Inside each filter basket of a pool robot, something must carry the fine filter cloth. Water enters through the basket's floor and leaves through the walls. A clogged cloth can see 0.1 bar from inside, and the basket holds up to 1 kg of debris.

Your part drops into a rigid frame that already has a floor. With z = 0 under that floor, the frame's inner faces lie at x = ±132.5, y = -64.5 and y = -114.5. Rising, they lean outward by 2.4 degrees at the ends, 0.55 at the back and 10 at the front. The floor is 2.5 mm thick and slopes up by 7.5 mm between y = -70 and y = -96. A raised inlet deck stands on it up to z = 16.5, within x = ±106 and from y = -68 to y = -111.

The frame's walls are open for the water: the front between x = ±121 from z = 11.5 up, the back from x = 11 to x = 121 on each side from z = 8 up to the rim, and each end from y = -70.5 to y = -107 at the foot, widening upward. The rim reaches 14.5 mm down from the lid's top.

A domed lid, 2 mm thick, closes the top. Along its middle its upper face lies at z = 102, 126, 147 and 162 for y = -165, -128, -91 and -54, and at x = ±181 it has fallen by 2, 14, 27 and 37 mm.

The frame's back wall, 2.5 mm thick and padded outside to 3.5 mm there, has a window 9 mm wide and 10 mm high, centred at x = 0, z = 137, for holding your part. It must come out for washing. Our moulds may have four slides. 40,000 a year.

The flow pushes outward, so the cloth belongs on the inside, where pressure lays it against the bars instead of peeling it off. The cage is therefore a ring of four walls with smooth inner faces. It has no floor, since the frame has one.

It is moulded in ASA, with one slide for each wall to form the windows, which uses all four allowed. The walls' own lean lets the core out.

The walls are 2.9 mm thick and stand 0.2 mm inside the frame. Twenty-four windows are divided by 3 mm bars, but by 12 mm ones across the back, with a thinner land, 2 mm wide, round each opening that gives the cloth more to bond to. The largest windows, 50 mm wide and 40 to 44 mm high, take some 21 N at 0.1 bar.

Across the back, 3 mm bars would be too weak for that pressure. The one at z = 88 crosses 110 mm of the frame's opening and bears a strip 42 mm high, or 46 N: even with both ends held it would bow by 8 mm and reach 80 MPa, while ASA yields at about 48. At 12 mm wide and the full 2.9 mm thick, it bows by less than 3 mm and reaches 23 MPa or, if its outer end turned freely, bows by some 5 mm and reaches 35 MPa. The wider bars cost the back wall 18% of its open area.

The front wall has nothing behind it for 242 mm, and would bow further. The frame's designer is therefore asked for three posts in the front opening, at x = -72, 0 and 72, each 10 mm wide and 6 mm deep, flush with the frame's inner face and joined to its sill and rim. Two posts would leave a stretch of 144 mm, which could bow by 15 mm. On three, the longest stretch is 72 mm and bows by 1 mm, and the wall stays under 20 MPa. The cage's uprights lean on the posts, and the low rib on its front is broken to clear them.

A catch at the back, 7 mm wide, snaps 0.85 mm into the frame's window. The top edge follows the lid 0.2 mm below it, so the closed lid also keeps the cage down.

The part in build123d (millimetres):

```python
"""Basket cage."""

import math
from functools import cache
from build123d import *

WALL = 2.5  # the frame's walls and floor
DRAFT = 1
BASKET_X, BASKET_BACK, BASKET_FRONT = 135, -62, -117  # at the floor
BASKET_LEAN = (2.4, 0.55, 10)  # ends, back, front
BASKET_R, BASKET_H = (7, 12), 170
RAMP_Y, RAMP_H = (-70, -96), 7.5  # the floor slopes up by RAMP_H between these
DOME = [(-165, 102, 2), (-128, 126, 14), (-91, 147, 27), (-54, 162, 37)]  # (y, z at the middle, fall at DOME_X)
DOME_X = 181
LID_SKIRT = 14.5
LID_T = 2
POST_X = 121
MID_POST_W = 22
RIB_Y = -66
CATCH_Z, CATCH_W, CATCH_H, CATCH_BARB = 137, 9, 10, 0.85  # the cage snaps into a window of the middle post
CAGE_OUT, CAGE_STEP, CAGE_IN = 2.7, 3.9, 5.6  # inside the frame's outer face
MULLION_X, BAR_W, MESH_T = 72, 3, 0.3
FRONT_BARS, BACK_BARS, END_BARS = (13, 46, 76), (20, 53, 88), (12, 32, 86)
BACK_BAR_W, FRONT_POST_W = 12, 10  # bars across the back wall; the frame's posts at x = 0 and ±MULLION_X, on which the front wall leans
BLANK_TOP, PANEL_RIB, DIMPLES_AT, STAMPS, STAMPS_AT, STAMP_D = 98, 72, 81, (103, 114), 84, 6  # up the front wall


def lean(angle, depth):
    return depth * math.tan(math.radians(angle))


def both(half):
    """Corners of an outline that is symmetric in its first coordinate."""
    return half + [(-x, y, r) for x, y, r in reversed(half) if x]


def outline(corners, inset=0, z=0):
    """The anticlockwise polygon with its corners rounded, moved inward by inset."""
    points, bends = [Vector(x, y, z) for x, y, _ in corners], []
    for k, (*_, r) in enumerate(corners):
        a, b = (points[k] - points[k - 1]).normalized(), (points[(k + 1) % len(points)] - points[k]).normalized()
        turn = math.atan2(a.cross(b).Z, a.dot(b))
        inward = Vector(-a.Y - b.Y, a.X + b.X).normalized()
        corner = points[k] + inward * inset / math.cos(turn / 2)
        r = max(r - math.copysign(1, turn) * inset, 0.4) if r else 0
        reach = r * math.tan(abs(turn) / 2)
        bends.append((corner - a * reach, corner + inward * math.copysign(r / math.cos(turn / 2) - r, turn), corner + b * reach))
    edges = []
    for k, (start, middle, end) in enumerate(bends):
        edges.append(Edge.make_line(bends[k - 1][2], start))
        if (end - start).length > 1e-6:
            edges.append(Edge.make_three_point_arc(start, middle, end))
    return Wire(edges)


def ruled(a, b):
    """The solid between two like outlines, with true planes for its flat sides."""
    solid, faces = Solid.make_loft([a, b], ruled=True), []
    if not solid.faces().filter_by(GeomType.BSPLINE):
        return solid
    for face in solid.faces():
        straight = all((edge @ 1 - edge @ 0).length > edge.length - 1e-7 for edge in face.edges())
        faces.append(Face(Wire.make_polygon([edge @ 0 for edge in face.outer_wire().order_edges()])) if straight else face)
    return Solid(Shell(faces)).fix()


def drafted(corners, z0, z1, inset=0, draft=DRAFT, plane=Plane.XY):
    """A prism from z0 to z1 that narrows toward z1 by the draft."""
    ends = outline(corners, inset, z0), outline(corners, inset + lean(draft, abs(z1 - z0)), z1)
    solid = ruled(*ends) if draft else Solid.extrude(Face(ends[0]), (0, 0, z1 - z0))
    return solid.moved(plane.location)


def through(corners, plane, inset=0, reach=300):
    return drafted(corners, -reach, reach, inset, 0, plane)


def under_arc(half, middle, end, bottom, z=0):
    """The outline under an arc that is symmetric about the second axis."""
    a, b, c, d = (-half, end, z), (half, end, z), (half, bottom, z), (-half, bottom, z)
    return Wire([Edge.make_three_point_arc(a, (0, middle, z), b), Edge.make_line(b, c), Edge.make_line(c, d), Edge.make_line(d, a)])


def mirrored(*solids, plane=Plane.YZ):
    return [*solids, *(solid.mirror(plane) for solid in solids)]


def under_floor(rise):
    """The room under the floor's slope and its higher front part, raised by rise."""
    foot, head = RAMP_Y
    return through([(-170, rise - RAMP_H, 0), (2 * foot - head, rise - RAMP_H, 0), (head, rise + RAMP_H, 0), (-170, rise + RAMP_H, 0)], Plane.YZ)


@cache
def basket_box(inset, top=BASKET_H, bottom=None, back=0):
    """The tapered box of the frame's outer faces, moved inward by inset; back moves its back wall in further."""

    def section(z):
        x, y1, y0 = BASKET_X + lean(BASKET_LEAN[0], z), BASKET_BACK + lean(BASKET_LEAN[1], z) - back, BASKET_FRONT - lean(BASKET_LEAN[2], z)
        return outline(both([(x, y0, 0), (x, y1, 0)]), inset, z)

    floor = inset if bottom is None else bottom
    box = ruled(section(floor), section(top))
    for r, end in zip(BASKET_R, (-1, 0)):
        posts = [edge for edge in box.edges() if abs((edge % 0).Z) > 0.9 and edge.length > 50]
        posts.sort(key=lambda edge: edge.center().Y)
        box = box.fillet(r - inset, posts[-2:] if end else posts[:2])
    return box - under_floor(floor)


@cache
def dome(drop):
    """All that lies under the lid's curved top, lowered by drop."""
    reach = 230
    return Solid.make_loft([under_arc(reach, z - drop, z - drop - fall * (reach / DOME_X) ** 2, -60, -y).moved(Plane.XZ.location) for y, z, fall in DOME])


def dome_z(x, y):
    (y0, z0, fall0), (y1, z1, fall1) = next(pair for pair in zip(DOME, DOME[1:]) if y <= pair[1][0])
    share = (y - y0) / (y1 - y0)
    return z0 + (z1 - z0) * share - (fall0 + (fall1 - fall0) * share) * (x / DOME_X) ** 2


def basket_wall(side, inset):
    """The plane of one wall, inset from the frame's outer face: y runs up it and z into the basket, but on the left out of it."""
    end, back, front = BASKET_LEAN
    return {
        "front": Pos(0, BASKET_FRONT + inset) * Rot(0, 0, 180) * Rot(90 - front, 0, 0),
        "back": Pos(0, BASKET_BACK - inset) * Rot(90 - back, 0, 0),
        "right": Pos(BASKET_X - inset, 0) * Rot(0, 0, -90) * Rot(90 - end, 0, 0),
        "left": Pos(inset - BASKET_X, 0) * Rot(0, 0, -90) * Rot(90 + end, 0, 0) * Pos(0, 0, -MESH_T),
    }[side]


def cage_cells():
    """The corners of the cage's panes in the plane of each wall, from bar centre to bar centre."""
    post = lambda z: POST_X - 1.5 + lean(BASKET_LEAN[0], z)
    nose = lambda z: -BASKET_FRONT - BASKET_R[1] - 1 + lean(BASKET_LEAN[2], z)
    top = lambda x, y: dome_z(x, y) - LID_SKIRT + 1
    (low, mid, high), tail, mullion = FRONT_BARS, 5 - RIB_Y, MULLION_X - 4
    front = [[(2, low), (MULLION_X, low), (MULLION_X, mid), (2, mid)]]
    front += [[(MULLION_X, z0), (post(z0), z0), (post(z1), z1), (MULLION_X, z1)] for z0, z1 in ((low, mid), (mid, high))]
    back, end = [], []
    extra = (BACK_BAR_W - BAR_W) / 2  # the panes stand back from the wide bars across the back wall
    for z0, z1 in zip((BACK_BARS[0], *(z + extra for z in BACK_BARS[1:])), (*(z - extra for z in BACK_BARS[1:]), None)):
        inner, middle, outer = (z1 or top(x, BASKET_BACK - CAGE_OUT) for x in (MID_POST_W / 2, mullion, POST_X))
        back += [[(MID_POST_W / 2, z0), (mullion, z0), (mullion, middle), (MID_POST_W / 2, inner)], [(mullion, z0), (post(z0), z0), (post(outer), outer), (mullion, middle)]]
    for z0, z1 in zip(END_BARS, END_BARS[1:] + (None,)):
        near, far = (z1 or top(BASKET_X, -y) for y in (tail, nose(100)))
        toe = max(z0, RAMP_H + END_BARS[0] - 2)
        end.append([(tail, z0), (nose(toe), toe), (nose(far), far), (tail, near)])
    return {"front": front, "back": back, "right": end}


recesses, openings = [], []
for side, cells in cage_cells().items():
    inward = Vector({"front": (0, 1), "back": (0, -1), "right": (-1, 0)}[side])
    for cell in cells:
        for cuts, inset, depth in ((recesses, BAR_W / 2, CAGE_STEP), (openings, BAR_W / 2 + 2, CAGE_IN + 0.5)):
            pane = Face(outline([(u, v, BAR_W + 1) for u, v in cell], inset)).moved(Location(-inward) * basket_wall(side, CAGE_OUT))
            cuts.append(Solid.extrude(pane, inward * (depth - CAGE_OUT + 1)))
front, high = basket_wall("front", CAGE_OUT), FRONT_BARS[-1]
blank = [(MULLION_X, high), (POST_X - 1.5 + lean(BASKET_LEAN[0], high), high), (POST_X - 1.5 + lean(BASKET_LEAN[0], BLANK_TOP), BLANK_TOP), (MULLION_X, BLANK_TOP)]
recesses.append(Solid.extrude(Face(outline([(u, v, BAR_W + 1) for u, v in blank], BAR_W / 2)).moved(Pos(0, -1) * front), (0, CAGE_STEP - CAGE_OUT + 1, 0)))
low, tip = 0.3 - CATCH_H / 2, CAGE_OUT - WALL + CATCH_BARB
catch = [(-1, low, 0), (0, low, 0), (tip, low + 3, 0), (tip, -low, 0), (-1, -low, 0)]
with BuildPart() as cage:
    add(basket_box(CAGE_OUT, bottom=WALL))
    add(basket_box(CAGE_IN, BASKET_H + 5, 0), mode=Mode.SUBTRACT)
    add(dome(LID_T + 0.2), mode=Mode.INTERSECT)
    add(mirrored(*recesses), mode=Mode.SUBTRACT)
    add(mirrored(*openings), mode=Mode.SUBTRACT)
    with Locations(front * Pos(0, DIMPLES_AT)):  # grip dimples
        with GridLocations(6, 4.5, 18, 3):
            Cylinder(0.8, 0.5, mode=Mode.SUBTRACT)
    with Locations(*[front * Pos(side * MULLION_X / 2, PANEL_RIB) for side in (1, -1)]):  # between the frame's posts
        Box(MULLION_X - FRONT_POST_W - 2, 1, 0.6)
    with Locations(*[basket_wall("front", CAGE_STEP) * Pos(-x, STAMPS_AT) for x in STAMPS]):  # seats of the mould's date inserts
        Cylinder(STAMP_D / 2, 0.5, mode=Mode.SUBTRACT)
    add(drafted(catch, 1 - CATCH_W / 2, CATCH_W / 2 - 1, 0, 0, Plane.YZ).moved(Pos(0, BASKET_BACK - CAGE_OUT + lean(BASKET_LEAN[1], CATCH_Z), CATCH_Z)))

result = cage.part
```
